The probe head of our laboratory liquid handler slides onto a dovetail and is clamped by a lock. If someone opens only the lock and pulls, two sprung pins must still hold the head. Please design the pin.

Depths run inward from the head's side face:
- The pin's bore is 7 mm wide down to 17 mm, then 4.1 mm through to the dovetail.
- On the bore's axis the dovetail's flank lies at 20.8 mm. Its notch is 4.1 mm wide and ends at 25 mm. Its widest point lies at 19.5 mm, 2.3 mm below that axis.
- A bush with a 3.2 mm bore ends at 5 mm.
- Between bush and pin sits a spring, 5.4 mm outside and 4.5 mm inside, 10.5 mm long with the pin home. It gives 2.2 N there and 4.2 N after a 4 mm pull.
- The knob, tapped M3, starts 1.5 mm outside the face.

Users pull the knob 4 mm, then turn it 90° to park it on the bush's outer end, 5 mm outside the face. One pin may take a 30 N tug on the head. Surfaces are wiped with 70% ethanol. We need 600 a year.

The bore, bush and spring round this pin are round, and it has to turn when parked, so it is a plain turned part. I use 303 stainless, which machines freely, and passivate it against the ethanol wipes.

A 6 mm collar, 1.5 mm thick, rests on the step at 17 mm and carries the spring. It fixes the nose's end at 23 mm, which is 2.2 mm into the notch and 2 mm short of its bottom. Pulled 4 mm, the end stands at 19 mm and clears the dovetail's widest point. Parked, the knob settles back 0.5 mm and the end stands at 19.5 mm, level with that point. It still clears, as the point lies 2.3 mm below the axis and the nose reaches only 2 mm down.

The nose is 4 mm in diameter. A 30 N tug shears it at 30 / 12.6 = 2.4 MPa. Its 0.5 mm chamfer helps it into a notch only 0.1 mm wider.

Behind the collar a 4 mm stem centres the spring. At 9 mm depth it steps down to 3 mm, and this shoulder meets the bush after exactly 4 mm of pull. The thin end runs through the bush and finishes in 4 mm of M3 thread for the knob.

The model, in FreeCAD:

```python
"""Retainer pin. z runs outward from the head's side face, so depths are negative."""

import FreeCAD as App
import Part
from FreeCAD import Vector

PULL = 4
PIN_TIP = -23
PIN_SEAT = -17
PIN_COLLAR = 1.5
BUSH_IN = -5
KNOB_Z = 1.5
PIN_PROFILE = [(1.5, PIN_TIP), (2, PIN_TIP + 0.5), (2, PIN_SEAT), (3, PIN_SEAT), (3, PIN_SEAT + PIN_COLLAR),
               (2, PIN_SEAT + PIN_COLLAR), (2, BUSH_IN - PULL), (1.5, BUSH_IN - PULL), (1.5, KNOB_Z + 3.6), (1.1, KNOB_Z + 4)]


def turned(profile):
    """Revolves (radius, z) points about z."""
    points = [(0, profile[0][1]), *profile, (0, profile[-1][1]), (0, profile[0][1])]
    half = Part.Face(Part.makePolygon([Vector(r, 0, z) for r, z in points]))
    return half.revolve(Vector(0, 0, 0), Vector(0, 0, 1), 360)


pin = turned(PIN_PROFILE)

result = pin
Part.show(result)
```
